The rear of a servo motor needs a removable cover over its encoder. It closes a round cavity of 36.3 mm radius in a cast face and clamps a thin rubber gasket on it. Ten scallops in the cavity's wall reach out to 39 mm radius. Measured from the shaft's axis, four M3 screws stand at (±28.6, 34) and (±38.4, −22.9) mm. The cast face reaches 42 mm to each side from 26.5 mm below the axis to 17 mm above it, and 34 mm to each side higher up. Below, it narrows to a keel that reaches 16 mm to each side at its end, 42.5 mm down. A connector box overhangs the face from 46 mm up. The encoder has a radius of 25 mm and ends 1.9 mm inside the cover's seating plane. The motor may grow by up to 10 mm behind that plane. Expect knocks in handling, indoor dust and a warm casting. Yearly need: 10,000.

A cover that gets knocked beside an encoder should be steel. DC01 sheet, 1 mm thick, is blanked, drawn, trimmed, pierced and painted.

A flat sheet of this size would drum and dent easily. So the middle is raised into a dome, 4.3 mm high outside, with a ring groove round it at radius 32.5 mm. The dome leaves 5.2 mm between sheet and encoder in the middle, and at least 3.7 mm at the encoder's rim. The groove dips about 1.6 mm into the cavity, but lies outside the encoder's 25 mm radius.

Beyond a radius of about 36.1 mm the sheet is flat again and presses the gasket onto the cast face. Outside cavity and scallops that face is about 2.5 mm wide at its narrowest. The outline follows that face down the sides and round its lower end, and stops 39.6 mm above the axis, clear of the overhanging box. Four 3.4 mm holes take the screws.

The model, in CadQuery:

```python
"""Encoder cover."""

from math import atan2, cos, sin
import cadquery as cq

CLEARANCE = {2.5: 2.9, 3: 3.4, 4: 4.5}
SHEET = 1
SEAT_H = 45.5
REAR_BACK = [(16, -42.5, 2), (17, -38, 2), (31, -26.5, 3), (42, -26.5, 2), (42, 17, 2), (34, 17, 2.5), (34, SEAT_H + 0.3, 0.5)]
COVER_SCREWS = [(28.6, 34), (-28.6, 34), (-38.4, -22.9), (38.4, -22.9)]
COVER_TOP = 39.6
COVER_CROWN = [(0, 3.8), (24, 3.8, 6), (32.5, -1.6, 2.5), (35.3, 0.5, 2.5), (90, 0.5)]  # middle of the sheet: dome, ring groove, rim


def both_sides(half):
    return [*half, *((-x, *rest) for x, *rest in reversed(half))]


def outline(corners):
    """A sketch through corners (x, y) or (x, y, radius)."""
    points = [tuple(c[:2]) for c in corners]
    sketch = cq.Sketch().polygon([*points, points[0]])
    for x, y, *radius in corners:
        if radius:
            sketch.reset().vertices(cq.selectors.NearestToPointSelector((x, y, 0))).fillet(radius[0])
    return sketch.reset()


def cover_outline():
    return both_sides([*REAR_BACK[:-1], (REAR_BACK[-1][0], COVER_TOP, 2)])


def sheet_face(middle, lift):
    """The face that lies lift above the middle line of a pressed sheet."""
    slopes = [atan2(b[1] - a[1], b[0] - a[0]) for a, b in zip(middle, middle[1:])]
    corners = []
    for (r, z, *radius), before, after in zip(middle, [0, *slopes], [*slopes, 0]):
        mitre, reach = (before + after) / 2, lift / cos((after - before) / 2)
        corners.append((r - reach * sin(mitre), z + reach * cos(mitre), *(bend + (lift if after < before else -lift) for bend in radius)))
    return corners


def cover_pressing():
    """The cover before it is trimmed and pierced."""
    section = outline(sheet_face(COVER_CROWN, -SHEET / 2) + sheet_face(COVER_CROWN, SHEET / 2)[::-1])
    return cq.Workplane("XZ").placeSketch(section).revolve(360, (0, 0, 0), (0, 1, 0))


blank = cq.Workplane("XY").placeSketch(outline(cover_outline())).extrude(10, both=True)
screw_holes = cq.Workplane("XY").pushPoints(COVER_SCREWS).circle(CLEARANCE[3] / 2).extrude(10, both=True)

result = cover_pressing().intersect(blank).cut(screw_holes)
```
